Inside a sealed robot hull, electronic modules need a mount that also leads heat down to two metal rails, one at each wall. Yearly need: 150.

Datum: x from the hull's centreline, y rearward from the front fixing row, in mm.

- Rails: flat tops from x ±66 outward; M6 fixings at x ±168, y 0, 102 and 204
- Wall studs: tips at x ±179; the part is lowered between them
- Customer space begins at y -25
- Two motor drivers, 45 W each: footprint 96 x 136, centred at (±112, 148), screws 80 x 126 apart
- Other modules, screw pairs across: (±75, 0) 112 apart; (0, 122) 88 apart; (0, 186) 68 apart
- All modules take M4 screws that reach 5 deep
- Motor signal leads rise within x ±26, y 28 to 46, with plugs fitted
- Total 5 kg, shocks of 10 g

A flat plate does both jobs, because the drivers stand almost wholly above the rails and their heat only has to cross its thickness. Through 6 mm of aluminium over a 96 x 136 mm footprint, 45 W costs about 0.2 K.

The thickness comes from the screws: 6 mm takes the full 5 mm reach of an M4, so all 16 holes are tapped in the plate and need no nuts underneath. It is ample for the load, as 5 kg at 10 g is 490 N over six fixings.

I cut it from 5052-H32 by laser, 354 mm wide, which leaves 2 mm to the studs on each side, and 244 mm long, starting at y -24. Six 6.6 mm holes match the rails. A 72 x 40 mm window lets the signal leads through with their plugs on. The surface stays bare, since the hull is dry.

The part in build123d (millimetres):

```python
"""Shelf. Passes the drivers' heat down to the rails' feet; the motors' signal plugs pass its window.
The front fixing row lies at y = 260 here, and the underside at z = 0"""

from build123d import *

RAIL_SCREW_X = 168
RAIL_Y = 413
RAIL_HOLES = (-153, -51, 51, 153)
SHELF_HALF, SHELF_Y, SHELF_T = 177, (236, 480), 6  # passes between the studs
SHELF_SCREW_Y, *TRAY_POST_Y = (RAIL_Y + along for along in RAIL_HOLES[:3])
LEAD_WINDOW, LEAD_WINDOW_Y = (72, 40), 306
DRIVER_AT = [(112, 408), (-112, 408)]
DRIVER_SCREWS = (80, 126)
RELAY_AT = (75, 260)
RELAY_SCREWS = 112
HOLD_UP_AT = (-75, 260)
HOLD_UP_SCREWS = 112
CONVERTER_AT, CONVERTER_SCREWS = (0, 382), 88
CONTACTOR_AT, CONTACTOR_SCREWS = (0, 446), 68
CLEAR = {3: 3.4, 4: 4.5, 5: 5.5, 6: 6.6, 8: 9, 10: 11}


def grid(centre, pitches):
    return [(centre[0] + i * pitches[0] / 2, centre[1] + j * pitches[1] / 2) for i in (-1, 1) for j in (-1, 1)]


def pair(centre, pitch):
    return [(centre[0] + i * pitch / 2, centre[1]) for i in (-1, 1)]


SHELF_THREADS = [*(p for at in DRIVER_AT for p in grid(at, DRIVER_SCREWS)), *pair(RELAY_AT, RELAY_SCREWS), *pair(HOLD_UP_AT, HOLD_UP_SCREWS),
                 *pair(CONVERTER_AT, CONVERTER_SCREWS), *pair(CONTACTOR_AT, CONTACTOR_SCREWS)]


def deck_plate(span, thickness, holes):
    with BuildPart() as plate:
        with BuildSketch():
            with Locations((0, sum(span) / 2)):
                RectangleRounded(2 * SHELF_HALF, span[1] - span[0], 6)
            for d, places in holes:
                with Locations(*places):
                    Circle(d / 2, mode=Mode.SUBTRACT)
        extrude(amount=thickness)
    return plate.part


with BuildPart() as shelf:
    add(deck_plate(SHELF_Y, SHELF_T, [(CLEAR[6], [(s * RAIL_SCREW_X, y) for s in (-1, 1) for y in (SHELF_SCREW_Y, *TRAY_POST_Y)]), (4, SHELF_THREADS)]))
    with BuildSketch():
        with Locations((0, LEAD_WINDOW_Y)):
            RectangleRounded(*LEAD_WINDOW, 8)
    extrude(amount=SHELF_T, mode=Mode.SUBTRACT)

result = shelf.part
```
